A piston rod works both fingers of an underwater gripper. Something on its end must push and pull the two finger links, while their lugs swing.

- Datum: the rod's axis.
- The rod is 18 mm across and ends in a shoulder, its edge chamfered by 0.8 mm, with an M8 stud, 34.8 mm long and threaded over its last 14 mm. The stud has a 1 mm radius at its root. A lock nut 9.5 mm high goes on it.
- There is one lug on each side of the rod, 12 mm across and 34 mm wide. Its centre moves between 12 and 14.7 mm from the axis.
- Force: 7.5 kN toward the rod when gripping; 12.7 kN away from it if the jaws open against an obstruction.
- Play between lugs and drive: about 0.1 mm.
- The joint works in seawater and sand. 20 a year.

A round spool needs no alignment on the stud, and it is a plain turning job. Stainless bar with a yield of 550 MPa takes the rims' bending in seawater.

The groove is 12.1 mm wide, which gives the lugs their 0.1 mm. Its neck is 11.4 mm across, so the lugs clear it by 0.3 mm at their closest. The rims are 35 mm across and reach 2.8 mm past the lugs' centres at their widest.

The rims differ. The front one pulls the lugs when gripping and has only the nut behind it, so it is 7 mm thick: 3.74 kN × 9 mm on a section 33 × 7 mm gives 125 MPa. The rear one takes more force, but rests on the rod's shoulder, and 5 mm is enough: 6.35 kN × 6.5 mm on 31 × 5 mm gives 320 MPa.

The total length of 24.1 mm leaves the stud room for its nut. The 8.1 mm bore is countersunk by 1.2 mm at the rear, to clear the radius at the stud's root.

The part in build123d (millimetres):

```python
"""Jaw spool."""

from build123d import *

RUN = 0.1
JAW_STUD, STUD_ROOT_R = 8, 1  # the stud bears 205 MPa at full grip, and 330 when the arm's wrist, swinging sideways, stalls against one finger
LUG_R = 6
SPOOL_D, SPOOL_NECK, SPOOL_RIMS = 35, 11.4, (5, 7)  # rear rim first
SPOOL_L = 2 * LUG_R + RUN + sum(SPOOL_RIMS)
PX = (1, 0, 0)
PY = (0, 1, 0)


def outline(*corners):
    """A sketch through corners (u, v), each rounded by a third value."""
    face = Face(Wire.make_polygon([(c[0], c[1], 0) for c in corners]))
    for u, v, r in [c for c in corners if len(c) > 2 and c[2]]:
        face = face.fillet_2d(r, [face.vertices().sort_by_distance((u, v, 0))[0]])
    return face


def half_section(corners):
    """A sketch through corners (diameter, height): a third value chamfers the corner, or rounds it if negative."""
    points = []
    for before, corner, after in zip(corners[-1:] + corners[:-1], corners, corners[1:] + corners[:1]):
        here, size = Vector(corner[0] / 2, corner[1]), corner[2] if len(corner) > 2 else 0
        if size > 0:
            points += [tuple(here + (Vector(c[0] / 2, c[1]) - here).normalized() * size)[:2] for c in (before, after)]
        else:
            points.append((here.X, here.Y, -size))
    return outline(*points)


def turned(*corners, axis=Axis.Z, mode=Mode.ADD):
    """Revolves a half section about a main axis."""
    across = Vector(PY) if axis == Axis.X else Vector(PX)
    revolve(Plane((0, 0, 0), x_dir=across, z_dir=across.cross(axis.direction)) * half_section(list(corners)), axis, mode=mode)


def groove(d, root, start, end):
    return [(d, start), (root, start), (root, end), (d, end)]


SPOOL_BORE, SPOOL_SINK = JAW_STUD + RUN, STUD_ROOT_R + 0.2

rear, front = SPOOL_RIMS
with BuildPart() as piece:
    turned((SPOOL_BORE, 0, SPOOL_SINK), (SPOOL_D, 0, 0.4), *groove(SPOOL_D, SPOOL_NECK, rear, SPOOL_L - front), (SPOOL_D, SPOOL_L, 0.4), (SPOOL_BORE, SPOOL_L))

result = piece.part
```
